Please design the little finger's inner link for a prosthetic hand, 60 a year. Measure from the centre of the knuckle pin; "behind" is toward the back of the hand.

Knuckle: a 4.76 mm pin, 14.3 mm long, fixed in a metal tongue 6 mm thick with a round head of 4 mm radius. The link swings 95°. Open, it rests on a flat seat in the palm that passes 5.6 mm below the pin and rises 22° toward the back. Round that seat the palm's top is a saddle: 10.6 mm in radius from front to back, about an axis 11 mm below the pin and 2.3 mm behind it, and hollowed to a 13 mm radius across. The tip link needs the same saddle on this link's upper end, 29 mm higher.

Middle joint: its pin, also 4.76 × 14.3 mm, lies 28 mm up and 1.5 mm ahead. The tip link's eye there is 8 mm wide and 5.3 mm in radius, swings 96°, and has a 0.6 mm clip beside it.

A 1.2 mm closing cord at 80 N comes down the front, 4.2 mm ahead of the middle pin, and leaves over a 4 × 10 mm steel pin, 12.5 mm up and 4.6 mm ahead. A 2 mm elastic runs behind both joints. The next finger's flank is 11 mm from the link's middle. A 40 N knock may come at the fingertip, 69 mm up. The hand is used outdoors and wet.

Two cord ways, a blind pin hole and a slot between cheeks make this a job for powder printing: PA12, no supports to pick out, and no mould for 60 pieces. The running bores are reamed to 4.85 mm and the cheeks' to 4.8 mm.

The link is 15.5 mm wide. At the knuckle two eyes, 3.95 mm each, straddle the tongue with 0.2 mm of play. A backward knock of 40 N × 69 mm = 2.8 N m has to end on the palm's seat, so the back swells to a heel. Its flat sole meets the seat about 9 mm behind the pin, where the plain back would reach less than 7 mm; square to the sole that is a lever of 8 mm, and the stop's force stays near 350 N.

At the middle joint the pin goes in from one side and bears 2.4 to 2.9 mm in each cheek. The far hole is blind behind 0.9 mm of skin. The cord's passage, 7.5 × 4.5 mm, narrows to a 2.4 mm slit round the steel pin, so that nylon carries the pin close to the cord.

The model, in FreeCAD:

```python
"""Inner finger link small.

The origin lies 2 mm ahead of the knuckle pin's centre and 2.5 mm below it; z runs up the link, +y toward the back of the hand.
"""

import FreeCAD as App
import Part
from FreeCAD import Vector
from math import atan2, cos, radians, sin, sqrt

X, Y, Z = Vector(1, 0, 0), Vector(0, 1, 0), Vector(0, 0, 1)
ACROSS = App.Rotation(Y, 90)
GAP = 0.3  # round a printed part in its slot or pocket
SWING_GAP = 0.5  # between a crown and the saddle that it swings over
PAST = 25  # how far a cut runs on, to be clear of the piece


class SMALL:
    width, facet, corner, flank, front = 15.5, 8, 4.4, 2.9, 6.2
    elastic_y, elastic_hole = 6.3, 2.6
    length, rest = 29, 17
    middle_y, pin, eye = 0.5, 14.3, 8
    heel = (11.5, 6.5)
    stops = (2.6, 3)


SADDLE_R, SADDLE_DROP, SADDLE_HOLLOW_R, SADDLE_PROUD = 10.6, 8.5, 13, 0.1
KNUCKLE_HORN_R = 11.9
HORN_Y = 10.2
HORN_DROP = 5.2
BEVEL_TOP, BEVEL_R, BEVEL_HOLLOW_R, TAIL = 13, 6, 30, 2
BEVEL_START, BEVEL_ANGLE = 6, 47  # degrees from the palm facet
PASSAGE_W, PASSAGE_D, PASSAGE_WALL = 7.5, 4.5, 1.1
WINDOW_W, LIP_DROP, LIP_R = 7, 5.6, 4  # the round lip cut into the saddle's front, where the cord comes in
KNUCKLE_RANGE, CLOSED_ANGLE = 95, 113  # degrees from straight, at the knuckle and at the middle joint
KNUCKLE_Y = 2
PIN_UP = 2.5
MIDDLE_UP = 1.5
EYE_R = 5.3
CHEEK_R = 4.7
NECK_H = 7
SOLE_ANGLE, KNUCKLE_FLANK, MIDDLE_FLANK, FLANK_L = -70, 160, 175, 11  # degrees from the back to where an open finger's sole and front flanks leave their eyes; FLANK_L: their length
MIDDLE_SEAT = 2.4
RUNNING_BORE = 4.85
AXLE_BORE = 4.8
PIN_SKIN, PIN_SPARE, SIDE_GAP = 0.9, 0.2, 0.2  # the flank behind the pin's hole; room behind the pin; play beside an eye
CLIP_T = 0.6
HEEL_IN, HEEL_UP, HEEL_TOP = 2, 4, 16  # the link's back swells to a heel over its sole
TONGUE_T = 6
TONGUE_R = 4
GUIDE_D, GUIDE_L, GUIDE_HOLE, GUIDE_IN, GUIDE_UP = 4, 10, 3.9, 3.6, 15  # ISO 2338; GUIDE_IN from the palm facet
SLIT_W, SLIT_ROOM = 2.4, 2.2  # the cord's slit round that pin nicks the lip of the inner link's bevel
ELASTIC_Y, ELASTIC_BEND_UP = 7.2, 10  # where it passes behind the tongue's head; the little finger's hole slants there
FINGER_PITCH = 19.5


def polar(r, angle):
    return (r * cos(radians(angle)), r * sin(radians(angle)))


def arc(a, b, c):
    return Part.Arc(a, b, c).toShape()


def rod(pin, radius, start, end):
    """A round bar across the link, from start to end along x."""
    bar = Part.makeCylinder(radius, end - start, Vector(0, 0, start))
    bar.Placement = App.Placement(pin, ACROSS)
    return bar


def passage_y(size):
    return PASSAGE_WALL + PASSAGE_D / 2 - size.front


def link_section(size):
    """A round back, two narrow flanks, and a flat facet between round corners on the palm side."""
    half, waist = size.width / 2, size.corner - size.front
    back = waist + size.flank
    # the corners' arcs leave the flanks tangentially
    inset = half - size.facet / 2
    r = (inset ** 2 + size.corner ** 2) / (2 * inset)
    middle = atan2(size.corner, r - inset) / 2
    corner_x, corner_y = half - r + r * cos(middle), waist - r * sin(middle)
    return Part.Face(Part.Wire([
        arc(Vector(half, back, 0), Vector(0, back + half, 0), Vector(-half, back, 0)),
        Part.makeLine(Vector(-half, back, 0), Vector(-half, waist, 0)),
        arc(Vector(-half, waist, 0), Vector(-corner_x, corner_y, 0), Vector(-size.facet / 2, -size.front, 0)),
        Part.makeLine(Vector(-size.facet / 2, -size.front, 0), Vector(size.facet / 2, -size.front, 0)),
        arc(Vector(size.facet / 2, -size.front, 0), Vector(corner_x, corner_y, 0), Vector(half, waist, 0)),
        Part.makeLine(Vector(half, waist, 0), Vector(half, back, 0)),
    ]))


def saddle_roll(size, grow=0.0):
    """The hollow roll whose top is a joint's saddle."""
    half, throat = size.width / 2 + GAP, SADDLE_R + grow
    horn = throat + SADDLE_HOLLOW_R - sqrt(SADDLE_HOLLOW_R ** 2 - half ** 2)
    centre = Vector(0, SADDLE_R - SADDLE_PROUD - size.front, -SADDLE_DROP)
    hollow = arc(centre + Vector(-half, 0, -horn), centre + Vector(0, 0, -throat), centre + Vector(half, 0, -horn))
    rest = Part.makePolygon([centre + Vector(x, 0, z) for x, z in (
        (half, -horn), (FINGER_PITCH, -horn), (FINGER_PITCH, 0), (-FINGER_PITCH, 0), (-FINGER_PITCH, -horn), (-half, -horn))])
    return Part.Face(Part.Wire([hollow] + rest.Edges)).revolve(centre, X, 360)


KNUCKLE_PIN = Vector(0, KNUCKLE_Y, PIN_UP)


def middle_pin(size):
    return Vector(0, size.middle_y, MIDDLE_UP)


def pin_end(size):
    """How far the middle joint's pin goes in, past the link's middle."""
    return size.width / 2 - PIN_SKIN - PIN_SPARE


def guide_pin(size):
    return Vector(0, GUIDE_IN - size.front, GUIDE_UP)


def middle_range(size):
    return CLOSED_ANGLE - size.rest


def pin_hole(pin, diameter, end):
    """The blind, flat-bottomed hole across a link for a pin that goes in from the thumb's side."""
    return rod(pin, diameter / 2, end - PAST, end)


def saddle_cut(size, width):
    """What is taken off a link's end or the palm's top to leave the saddle."""
    block = Part.makeBox(width, 2 * PAST, PAST, Vector(-width / 2, -PAST, -SADDLE_DROP))
    return block.cut(saddle_roll(size))


def lip_cut():
    """What is taken off the front of a saddle's window to leave its round lip."""
    half, y, z = WINDOW_W / 2 - GAP, -WINDOW_W / 2, LIP_R - LIP_DROP
    rise = sqrt(LIP_R ** 2 - half ** 2)
    profile = Part.Wire([
        arc(Vector(-half, y, z - rise), Vector(0, y, z - LIP_R), Vector(half, y, z - rise)),
        Part.makeLine(Vector(half, y, z - rise), Vector(half, y, z + rise)),
        arc(Vector(half, y, z + rise), Vector(0, y, z + LIP_R), Vector(-half, y, z + rise)),
        Part.makeLine(Vector(-half, y, z + rise), Vector(-half, y, z - rise)),
    ])
    return Part.Face(profile).extrude(Vector(0, -WINDOW_W, 0))


def eye(angles, r=EYE_R):
    """An eye with its sole and its front flank; larger and with both turned, the room that it takes over its swing."""
    feet = [Vector(0, *polar(r, angle)) for angle in angles]
    back, front = [foot + Vector(0, *polar(FLANK_L, angle + way * 90)) for foot, angle, way in zip(feet, angles, (1, -1))]
    flanks = Part.makePolygon([feet[0], back, Vector(0, back.y, 1.5 * FLANK_L), Vector(0, front.y, 1.5 * FLANK_L), front, feet[1]])
    bottom = Vector(0, *polar(r, sum(angles) / 2 + 180))
    return Part.Face(Part.Wire(flanks.Edges + [arc(feet[1], bottom, feet[0])]))


def eye_room(size):
    """The slot in an inner link's saddle, in which the tip link's eye turns beside the pin's clip."""
    profile = eye((SOLE_ANGLE + MIDDLE_SEAT, MIDDLE_FLANK + middle_range(size)), EYE_R + GAP)
    profile.translate(Vector(size.eye / 2 + SIDE_GAP, 0, 0))
    return profile.extrude(Vector(-(size.eye + CLIP_T + 2 * SIDE_GAP), 0, 0))


def rounded_rectangle(width, y_min, y_max, r, z):
    x = width / 2 - r
    centres = [Vector(x, y_max - r, z), Vector(-x, y_max - r, z), Vector(-x, y_min + r, z), Vector(x, y_min + r, z)]
    edges = []
    for i, centre in enumerate(centres):
        out = Vector(*polar(r, 90 * (i + 1)), 0)
        edges.append(Part.makeCircle(r, centre, Z, 90 * i, 90 * (i + 1)))
        edges.append(Part.makeLine(centre + out, centres[(i + 1) % 4] + out))
    return Part.Wire(edges)


def heel(size):
    """The swelling of an inner link's back at the knuckle; it runs out into the shank."""
    back, (out, corner) = size.corner - size.front + size.flank + size.width / 2, size.heel
    sections = [rounded_rectangle(size.pin - less, less - corner, depth, corner - less / 2, z)
                for z, depth, less in ((-SADDLE_DROP, out, 0), (HEEL_UP, out, 0), (HEEL_TOP, back - HEEL_IN, HEEL_IN))]
    return Part.makeLoft(sections, True, True)


def knuckle_eyes(size):
    """The two eyes, one each side of the tongue, each with its half of the sole."""
    block = Part.makeBox(size.pin, 2 * EYE_R, 2 * FLANK_L, KNUCKLE_PIN + Vector(-size.pin / 2, -2 * EYE_R, -FLANK_L))
    profile = eye((SOLE_ANGLE, KNUCKLE_FLANK))
    profile.translate(KNUCKLE_PIN - Vector(FINGER_PITCH, 0, 0))
    eyes = heel(size).fuse(block).removeSplitter()
    eyes = eyes.common(profile.extrude(Vector(2 * FINGER_PITCH, 0, 0)))
    eyes = eyes.fuse(rod(KNUCKLE_PIN, EYE_R, -size.pin / 2, size.pin / 2)).removeSplitter()
    slot = TONGUE_T + 2 * SIDE_GAP
    return eyes.cut(Part.makeBox(slot, 2 * PAST, 2 * PAST, Vector(-slot / 2, -PAST, -PAST)))


def cord_passage(size, start, end):
    """The closing cord's passage on the palm side of the pins."""
    y, r = passage_y(size), PASSAGE_D / 2
    x = PASSAGE_W / 2 - r
    slot = Part.Wire([
        arc(Vector(x, y - r, start), Vector(x + r, y, start), Vector(x, y + r, start)),
        Part.makeLine(Vector(x, y + r, start), Vector(-x, y + r, start)),
        arc(Vector(-x, y + r, start), Vector(-x - r, y, start), Vector(-x, y - r, start)),
        Part.makeLine(Vector(-x, y - r, start), Vector(x, y - r, start)),
    ])
    return Part.Face(slot).extrude(Vector(0, 0, end - start))


def bevel_cut(size):
    """The hollow bevel under a link's palm facet."""
    top = Vector(0, -size.front, BEVEL_TOP)
    centre = top + Vector(0, BEVEL_R, 0)
    disc = Part.Face(Part.Wire(Part.makeCircle(BEVEL_HOLLOW_R, top - Vector(0, BEVEL_HOLLOW_R, 0))))
    bend = disc.revolve(centre, X, BEVEL_ANGLE - BEVEL_START)
    run = disc.extrude(Vector(0, 0, -size.width)).rotated(centre, X, BEVEL_ANGLE - BEVEL_START)
    return bend.fuse(run).rotated(top, X, BEVEL_START)


def saddle_room(size, horn_r):
    """The room that a saddle takes from the crown that has folded over it."""
    horns = rod(Vector(0, HORN_Y - size.front, -HORN_DROP), horn_r + SWING_GAP, -FINGER_PITCH / 2, FINGER_PITCH / 2)
    below = Part.makeBox(FINGER_PITCH, size.front, PAST,
                         Vector(-FINGER_PITCH / 2, -size.front - SWING_GAP, -SADDLE_DROP + SWING_GAP - PAST))
    return horns.common(saddle_roll(size, SWING_GAP)).fuse(below).removeSplitter()


def crowned_shank(size, length, pin, travel, stops, horn_r, swelling):
    """A link's shank. Its crown stays just clear of the saddle's back when open, where the sole is the stop, and rests on the saddle's front when closed;
    stops: the degrees by which its back and its front are turned toward the saddle."""
    shank = link_section(size).translated(Vector(0, 0, -TAIL)).extrude(Vector(0, 0, length + TAIL))
    swelling = swelling.cut(Part.makeBox(2 * PAST, 2 * PAST, PAST, Vector(-PAST, -PAST, -TAIL - PAST)))
    shank = shank.fuse(swelling).removeSplitter()
    shank = shank.cut(saddle_roll(size, SWING_GAP).rotated(pin, X, -stops[0]))
    shank = shank.cut(saddle_room(size, horn_r).rotated(pin, X, stops[1] - travel))
    return shank.cut(bevel_cut(size)).removeSplitter()


size = SMALL

top = Vector(0, 0, size.length)
head, guide = top + middle_pin(size), guide_pin(size)
cheeks = rod(head, CHEEK_R, -FINGER_PITCH / 2, FINGER_PITCH / 2)
cheeks = cheeks.common(link_section(size).extrude(Vector(0, 0, size.length + PAST)))

link = crowned_shank(size, size.length + PIN_UP + NECK_H, KNUCKLE_PIN, KNUCKLE_RANGE, size.stops, KNUCKLE_HORN_R, heel(size))
link = link.cut(saddle_cut(size, FINGER_PITCH).translated(top))
link = link.fuse(cheeks).removeSplitter()
link = link.cut(eye_room(size).translated(head))
link = link.cut(lip_cut().translated(top))
link = link.cut(pin_hole(head, AXLE_BORE, pin_end(size) + PIN_SPARE))
# the passage narrows to a slit round the guide pin, which the nylon carries close to the cord
link = link.cut(cord_passage(size, -PAST, guide.z - GUIDE_D / 2 - PASSAGE_WALL))
link = link.cut(cord_passage(size, guide.z + GUIDE_D + PASSAGE_WALL, size.length + PAST))
link = link.fuse(knuckle_eyes(size)).removeSplitter()
link = link.cut(rod(KNUCKLE_PIN, TONGUE_R + GAP, -TONGUE_T / 2 - SIDE_GAP, TONGUE_T / 2 + SIDE_GAP))
link = link.cut(rod(KNUCKLE_PIN, RUNNING_BORE / 2, -FINGER_PITCH / 2, FINGER_PITCH / 2))

behind, lip = guide.y + GUIDE_D / 2 + SLIT_ROOM, guide.z - GUIDE_D / 2 + GAP
slit = [Vector(-SLIT_W / 2, y, z) for y, z in (
    (-PAST, PIN_UP), (behind, PIN_UP), (behind, guide.z + GUIDE_D), (passage_y(size), size.length + PIN_UP),
    (passage_y(size) - SLIT_ROOM / 2, guide.z + 2 * GUIDE_D), (guide.y, guide.z), (guide.y, lip), (-PAST, lip))]
link = link.cut(Part.Face(Part.makePolygon(slit + slit[:1])).extrude(Vector(SLIT_W, 0, 0)))
link = link.cut(pin_hole(guide, GUIDE_HOLE, GUIDE_L / 2))

bore = Part.Face(Part.Wire(Part.makeCircle(size.elastic_hole / 2, Vector(0, size.elastic_y, ELASTIC_BEND_UP))))
for way in (Vector(0, 0, 1), Vector(0, ELASTIC_Y - size.elastic_y, PIN_UP - ELASTIC_BEND_UP)):
    link = link.cut(bore.extrude(way.normalize() * size.length))

result = link.removeSplitter()
Part.show(result)
```
